If a robot's lift overruns at full speed, 80 J must be caught between a steel collar on its 25 mm shaft and the flat end of a nut, 40 mm across. One elastic buffer at each end of the stroke does this, riding on the shaft and glued to the 38 mm collar, as the upper one hangs below its collar; it must stop the load within 14 mm, because a bellows round the shaft is fully closed after 14.5. The upper one passes a neck of 41 mm bore on every full stroke, the space where it is squeezed is about 47 mm wide, and 3,000 are needed a year.

Eighty joules in so short a way needs a tough, stiff elastomer. I use urethane (TPU) of 95 Shore A. A plain ring cut from tube has the right shape, so no mould is needed.

The outside is 38 mm, like the collar, and passes the neck with 1.5 mm all round. The 26 mm bore leaves 0.5 mm to the shaft. That gives π/4 × (38² − 26²) = 603 mm² of section.

The ring is 28 mm long. I estimate that it takes the blow in 12 mm with a peak of 13 kN, or 22 N/mm² on the free section; this is still to be tested. It leaves 2.5 mm before the bellows closes.

Urethane keeps its volume when squeezed. At 16 mm long, with its bore closed on the shaft, the ring swells to about 44 mm on average, which the space round it allows. Its widest bulge is to be tested.

The model, in CadQuery:

```python
"""Bumper. Urethane, 95 Shore A: it takes the 80 J of load, shaft and drive at full speed in 12 mm, at 13 kN. The lower bellows closes after 14.5 mm, the upper after 19."""

import cadquery as cq

SHAFT_D = 25
BUMPER_BORE = SHAFT_D + 1
COLLAR_D = 38
BUMPER_T = 28

result = cq.Workplane("XY").circle(COLLAR_D / 2).circle(BUMPER_BORE / 2).extrude(BUMPER_T)
```
